The robot is dressed as a dog, and its left front paw sticks out of a flat, vertical ABS front panel. Take the robot's centre plane and the floor as datums. The panel ends 270 mm from the centre plane. Keep the paw more than 100 mm from that plane, because a scanner looks out between the paws, and between 140 and 350 mm above the floor.

A separate pad is glued to the paw's front. The pad's back is hollowed to a 94 mm radius about a horizontal axis across the paw, so the paw's front must offer that curve, from facing forward to facing up. The pad is 136 mm wide.

Visitors will lean on the tip with up to 60 N. It should stand out about 160 mm and look soft and full from above and outside. We need one a year, painted.

The shape is rounded in two directions and only one is wanted, so it is printed in PA12 powder and painted. It is a shell with 2.5 mm walls, open below, where the powder comes out and nobody looks.

The paw is 154 mm wide, 95 mm high and 158 mm long. Its top rolls down to the tip at the 94 mm radius that the pad needs. The upper outer edge is rounded by 28 mm, and the outer cheek hangs 45 mm lower at the panel, tapering towards the tip, to hide the hollow from the side.

A 12 mm flange round the top and sides of the root is glued to the panel. With 60 N on the tip, the top of the flange is pulled by 60 × 158 / 89 = 107 N. Its straight part, 126 x 12 mm, then sees under 0.1 MPa.

CAD program (CadQuery, mm):

```python
"""Left paw."""

import cadquery as cq

PAW_WIDE = 154
PAW_HIGH = 95
PAW_LONG = 158
PAW_R = 94
PAW_SHOULDER = 28  # round of the upper outer edge
PAW_SKIRT = 45  # the outer cheek hangs so much lower at the body
PAW_FLANGE = 12
PRINT_WALL = 2.5  # thickness of the paw's walls and flange


def root(inset, length):
    """The paw's section at the front panel, drawn in by inset and extruded forward."""
    return (
        cq.Workplane("XZ")
        .moveTo(inset, 0)
        .lineTo(PAW_WIDE - inset, 0)
        .lineTo(PAW_WIDE - inset, PAW_HIGH - PAW_SHOULDER)
        .tangentArcPoint((PAW_WIDE - PAW_SHOULDER, PAW_HIGH - inset), relative=False)
        .lineTo(inset, PAW_HIGH - inset)
        .close()
        .extrude(length)
    )


def paw_body(inset):
    """The left paw from its inner lower corner on the front panel; with inset, the room inside it."""
    side = (
        cq.Workplane("YZ")
        .moveTo(-inset, 0)  # leaves a flange to glue on
        .lineTo(-inset, PAW_HIGH - inset)
        .lineTo(PAW_R - PAW_LONG, PAW_HIGH - inset)
        .tangentArcPoint((inset - PAW_LONG, PAW_HIGH - PAW_R), relative=False)
        .lineTo(inset - PAW_LONG, 0)
        .close()
        .extrude(PAW_WIDE)
    )
    return side.intersect(root(inset, PAW_LONG + 1))


opening = root(PAW_FLANGE, PRINT_WALL)
skirt = (
    cq.Workplane("YZ", origin=(PAW_WIDE - PRINT_WALL, 0, 0))
    .polyline([
        (0, 0),
        (0, -PAW_SKIRT),
        (-PAW_LONG / 2, -0.65 * PAW_SKIRT),
        (PRINT_WALL - PAW_LONG, -1),
        (PRINT_WALL - PAW_LONG, 0),
    ])
    .close()
    .extrude(PRINT_WALL)
    .edges(cq.selectors.NearestToPointSelector((PAW_WIDE - PRINT_WALL / 2, -PAW_LONG / 2, -0.65 * PAW_SKIRT)))
    .fillet(2 * PAW_R)
)

result = paw_body(0).cut(paw_body(PRINT_WALL)).cut(opening).union(skirt)
```
